Four motor leads run through a hole in an aluminium crossbar, close to a vibrating motor. The hole's edges must not cut their insulation.
- The hole is 10 mm in diameter and 7 mm long, with sharp mouths.
- Three leads are 2.8 mm in diameter and one is 2 mm. They lie in a square, each 2.3 mm from the hole's centre.
- The leads are threaded through after this part is in place. It must then stay put for the aircraft's one flight.
- Only the front face of the crossbar is free for anything that stands proud.
- Rain and warm air from the motor. 200 a year.

The leads need a circle of 2 × (2.3 + 1.4) = 7.4 mm, and the hole has 10. That leaves little for a liner, so its wall is 0.9 mm. With 0.1 mm round it for adhesive, the sleeve is 9.8 mm outside and 8 mm inside, and the leads keep 0.3 mm of clearance all round.

The sleeve is 7 mm long and lines the whole hole. A collar 11.8 mm across and 0.9 mm thick covers the front mouth and sets the depth when the liner is pushed in. The rear end finishes level with the metal.

If the bore ended in a square edge, with no radius at all, the shaking leads would rub on it. Both mouths are rounded to a radius of 0.5 mm. The 0.9 mm wall has room for that: 0.4 mm of it stays flat at the rear end.

I print it in PA12, which is tough enough for rubbing insulation but comes out of the printer grainy. The bore and its edges are therefore rubbed smooth with fine abrasive paper before the liner is glued in. At 200 a year a rubber mould for this odd, thin size isn't worth making.

The model, in FreeCAD:

```python
"""Motor lead grommet."""

import FreeCAD as App
import Part
from FreeCAD import Vector

GLUE = 0.1
BLOCK_X = (22.5, 47.5)
BAR_X = 40.5
BAR_HOLE = (15.5, 11, 10)
GROMMET_WALL = 0.9
MOUTH_R = 0.5  # at both ends of the bore, where the leads rub


def turned(profile):
    """A solid of revolution about z from (radius, z) corners."""
    points = [Vector(x, 0, z) for x, z in profile]
    face = Part.Face(Part.makePolygon(points + points[:1]))
    return face.revolve(Vector(0, 0, 0), Vector(0, 0, 1), 360)


hole = BAR_HOLE[2]
depth = BLOCK_X[1] - BAR_X

r = hole / 2 - GLUE
liner = turned([(r - GROMMET_WALL, -depth), (r, -depth), (r, 0), (r + 1, 0), (r + 1, GROMMET_WALL), (r - GROMMET_WALL, GROMMET_WALL)])
mouths = [e for e in liner.Edges
          if isinstance(e.Curve, Part.Circle) and abs(e.Curve.Radius - (r - GROMMET_WALL)) < 1e-4]
liner = liner.makeFillet(MOUTH_R, mouths)

result = liner
Part.show(result)
```
